The battery of our robotic mower stands upright in a sealed tub and goes in from below. I need a part, fitted beforehand, that stops it at the top and keeps it from leaning forward. Measure x rearwards from the pack's front face, z up from its underside.

The pack is 44 mm deep. Its middle, 80 wide, reaches z 140. The shoulders on both sides end at z 110 and carry the socket and lead, so leave them free. A foam pad, 3 thick and squeezed to 2.1, lies on top from x 4 to 35. Two plastic bosses, 7.8 across, for 3.9 mm screws, end at x −18, z 48.9, 28 mm either side of the middle. The lid's inside is at z 152.9, and a circuit board ends at x −41.

The pack weighs 1.2 kg. Allow five times that, 59 N upwards, for a mower turned over. 30,000 a year.

The load is small but hangs out: 59 N acts 37.5 mm behind the screws, which makes 2.2 N m. A strip 76 mm wide and 2 mm thick, less two 4.4 mm holes, has a section modulus of 67.2 × 2²/6 = 44.8 mm³, so it sees 49 MPa. Mild steel carries that easily, and a zinc coat is enough inside the tub.

One strip with two bends does the whole job. The foot lies on the bosses, the upright stands 0.3 mm ahead of the pack, and the top lies at z 142.1, which squeezes the pad to 2.1 mm. At 76 mm it stays within the pack's 80 mm middle and clear of the socket.

The blank is pierced and cut in one die, then bent twice at 2 mm inside radius. The free corners are rounded to 5 mm and the edges tumbled, since leads run close by. The weak point is the short foot: it pries on the 7.8 mm bosses, and each screw pulls about 310 N.

The model, in FreeCAD:

```python
"""Battery bracket. x runs to the rear and z up, from the mower's origin: the pack's front face is at x 26, its underside at z 88.1."""

import FreeCAD as App
import Part
from FreeCAD import Vector
from math import cos, radians

GAP = 0.3  # between the pack and the upright
BIG, SMALL = 3.9, 2.9  # thread-forming screws
CLEAR = {BIG: 4.4, SMALL: 3.3}
TUB_WALL = 4
SUMP_Z = 82
FOAM = (3, 2.1)
BATTERY, BATTERY_SCREW = (26, 70, 56, 110), (8, 28, 137)  # front, back, half width, height of the shoulders
BATTERY_TIER = (40, 140)  # half width and height of the pack's middle, where eight cells stand on ten; its socket is on the shoulder beside them
BATTERY_Z = SUMP_Z + TUB_WALL + FOAM[1]
STRAP_T, STRAP_BEND, STRAP_ENDS, STRAP_HALF, STRAP_CORNER, STRAP_TOP = 2, 2, (0, 62), 38, 5, BATTERY_Z + BATTERY_TIER[1] + FOAM[1]  # the battery's bracket


def pairs(places):
    """Each place and its mirror image."""
    return [(p[0], side * p[1], *p[2:]) for p in places for side in (-1, 1)]


def make_battery_bracket():
    (front, back), t, r, x = STRAP_ENDS, STRAP_T, STRAP_BEND, BATTERY[0] - GAP
    foot, top = BATTERY_SCREW[2], STRAP_TOP

    def spot(u, v):
        return Vector(u, -STRAP_HALF, v)

    # centres of the lower and upper bends
    low_x, low_z = x - t - r, foot + t + r
    high_x, high_z = x + r, top - r
    inner, outer = r * cos(radians(45)), (r + t) * cos(radians(45))

    # each run is a line (2 points) or a bend (3 points)
    runs = [
        [spot(front, foot), spot(low_x, foot)],
        [spot(low_x, foot), spot(low_x + outer, low_z - outer), spot(x, low_z)],
        [spot(x, low_z), spot(x, high_z)],
        [spot(x, high_z), spot(high_x - inner, high_z + inner), spot(high_x, top)],
        [spot(high_x, top), spot(back, top)],
        [spot(back, top), spot(back, top + t)],
        [spot(back, top + t), spot(high_x, top + t)],
        [spot(high_x, top + t), spot(high_x - outer, high_z + outer), spot(x - t, high_z)],
        [spot(x - t, high_z), spot(x - t, low_z)],
        [spot(x - t, low_z), spot(low_x + inner, low_z - inner), spot(low_x, foot + t)],
        [spot(low_x, foot + t), spot(front, foot + t)],
        [spot(front, foot + t), spot(front, foot)],
    ]
    edges = [(Part.Arc(*run) if len(run) == 3 else Part.LineSegment(*run)).toShape() for run in runs]
    bracket = Part.Face(Part.Wire(edges)).extrude(Vector(0, 2 * STRAP_HALF, 0))

    # upright edges at the free ends of the foot and the top
    corners = [
        e for e in bracket.Edges
        if e.BoundBox.ZLength > t / 2
        and min(abs(e.CenterOfMass.x - front), abs(e.CenterOfMass.x - back)) < 0.01
    ]
    bracket = bracket.makeFillet(STRAP_CORNER, corners)

    for place in pairs([BATTERY_SCREW]):
        bracket = bracket.cut(Part.makeCylinder(CLEAR[BIG] / 2, t + 2, Vector(*place) - Vector(0, 0, 1)))
    return bracket


result = make_battery_bracket()
Part.show(result)
```
